Behind the column of a trailer stand, a flat locking pin slides back and forth in a short open-topped channel. This part is the channel's floor.

Datum: the column's axis, y to the rear, heights from the ground with the stand at its lowest.

- The pin's underside slides at 90 mm height, level with the lower edge of the window it goes through.
- The floor starts at a steel plate at y = 68 mm and ends at a wall at y = 364 mm, whose inside corners have a 5 mm radius.
- Side walls stand 58 mm apart.
- When locked, the pin's tail ends at y = 198 mm. It travels 166 mm to the rear.
- The pin and its fittings weigh about 2 kg. The trailer's load does not rest here.
- Rain falls in and must not stay.
- 600 a year.

With only about 20 N of pin resting on it, the floor needs stiffness for welding and handling more than strength. A 4 mm S235 plate does that.

It is 296 mm long and 58 mm wide, so it fills the space between the side walls and gives the pin one flat track, level with the window. The two rear corners are rounded to 5 mm to fit into the end wall's corners.

A 10 mm drain hole sits on the centre line at y = 340 mm, near the closed end. When the stand is locked, the pin's tail is 142 mm in front of it, so the hole is open whenever the stand is left out in the rain.

The part is laser-cut flat, welded in and powder coated.

The model, in FreeCAD:

```python
"""Guide floor.

x runs to the rear from the steel plate at the brief's y = 68 mm; z = 0 is the underside, 86 mm above the ground.
"""

import FreeCAD as App
import Part
from FreeCAD import Vector

THIN = 4
WEEP_D = 10  # rain leaves the channel by this hole
OUTER = 120
WINDOW_W = 58
DOUBLER_T = 8
FACE = OUTER / 2 + DOUBLER_T  # rear face of the steel plate where the floor starts
BEND_R = 5  # inside radius of the thin plates
GUIDE_END = 368
GUIDE_LEG = 28

length = GUIDE_END - THIN - FACE
floor = Part.makeBox(length, WINDOW_W, THIN, Vector(0, -WINDOW_W / 2, 0))

# upright edges at the rear end
rear_edges = [
    e for e in floor.Edges
    if e.BoundBox.XMin > length - 1 and e.BoundBox.YLength < 1
]
floor = floor.makeFillet(BEND_R, rear_edges)

weep = Part.makeCylinder(
    WEEP_D / 2, THIN + 2, Vector(GUIDE_END - GUIDE_LEG - FACE, 0, -1)
)

result = floor.cut(weep)
Part.show(result)
```
